A 1.2 kg battery pack slides sideways into a robot's track loop. I need the piece that stops it moving forward.

Use x forward from mid-length, y up from the axles and z out from the side frame's outer face. The pack's front is at x = 111, and it fills y = -35 to 73 and z = 2 to 70. A rib and a lip along the shelf below hold its sides, with 0.3 mm of play each. It should have about half a millimetre of play. The frame has M4 threads at x = 126, y = -21 and -3.

A wheel of 75.4 mm radius turns about x = 200, y = 0, from z = 7 outwards. Above, a roller keeps everything below y = 70.

Jolts reach 3 g, or 35 N from the pack. Mud and water get in. The pack is changed often, so no sharp corners in its way. We'll need 40 a year.

The threads lie behind the wheel, but the pack's face is out in front of it. So the part is an angle: a thin foot on the frame and a blade standing out along the pack. PA12 doesn't rust or scratch the pack, and printing suits 40 a year.

The foot is 4 mm thick. With M4 button heads it stands about 6.2 mm high, under the wheel's 7 mm. The blade is also 4 mm, at x = 111.5, which gives the 0.5 mm play and stays 9 mm from the wheel.

The blade's arm is 32 mm high and reaches the pack's outer face at z = 70. Its outer 26 mm continues up to y = 67, so the pack is also stopped high up. Even with all 35 N at its outer edge, the arm bends with 35 x 66 / 84.4 = 27 MPa at the foot. That edge would then move about 35 x 66³ / (3 x 1700 x 169) = 11.7 mm, into the wheel. But rib and lip keep the pack square to 0.6 / 135 x 68 = 0.3 mm across its front, so it bears near the foot long before that. Its outer corners are rounded to 3 mm. That alone would leave the edges of its pack-side face at z = 44 and z = 70, which the pack slides past, square. So that face is also rounded to 1 mm all round, except where it meets the side frame.

CAD program (FreeCAD, mm):

```python
"""Battery stop."""

import FreeCAD as App
import Part
from FreeCAD import Vector

CLEAR = {1.6: 1.9, 3: 3.4, 4: 4.5, 5: 5.5, 10: 10.5}
SHELF_TOP = -35
BATTERY_X = -24  # its rear end
BATTERY_L = 135
BATTERY_H = 108
BATTERY_OUT = 70  # its outer face, from the side frame
BATTERY_PLAY = 0.5  # at each end
BATTERY_TOP = SHELF_TOP + BATTERY_H
CLIP_T = 4
STOP_W = 26
STOP_ARM = (-28, 4)  # from and to, in height
STOP_FOOT_L = 21
STOP_EDGE_R = 1  # round the face that the pack slides past
STOP_SCREWS = [(BATTERY_X + BATTERY_L + 15, y) for y in (-21, -3)]

x = BATTERY_X + BATTERY_L + BATTERY_PLAY
points = [
    (STOP_ARM[0], 0),
    (STOP_ARM[1], 0),
    (STOP_ARM[1], BATTERY_OUT - STOP_W),
    (BATTERY_TOP - 6, BATTERY_OUT - STOP_W),
    (BATTERY_TOP - 6, BATTERY_OUT),
    (STOP_ARM[0], BATTERY_OUT),
]
outline = Part.makePolygon([Vector(x, y, z) for y, z in points + points[:1]])
blade = Part.Face(outline).extrude(Vector(CLIP_T, 0, 0))
corners = [e for e in blade.Edges if e.BoundBox.XLength > CLIP_T / 2 and e.CenterOfMass.z > 1]
blade = blade.makeFillet(3, corners)

foot = Part.makeBox(STOP_FOOT_L, STOP_ARM[1] - STOP_ARM[0], CLIP_T, Vector(x, STOP_ARM[0], 0))
stop = blade.fuse(foot).removeSplitter()

rim = [e for e in stop.Edges if abs(e.CenterOfMass.x - x) < 0.01 and e.CenterOfMass.z > 1]  # all but the edge on the side frame
stop = stop.makeFillet(STOP_EDGE_R, rim)

for sx, sy in STOP_SCREWS:
    stop = stop.cut(Part.makeCylinder(CLEAR[4] / 2, CLIP_T, Vector(sx, sy, 0)))

result = stop
Part.show(result)
```
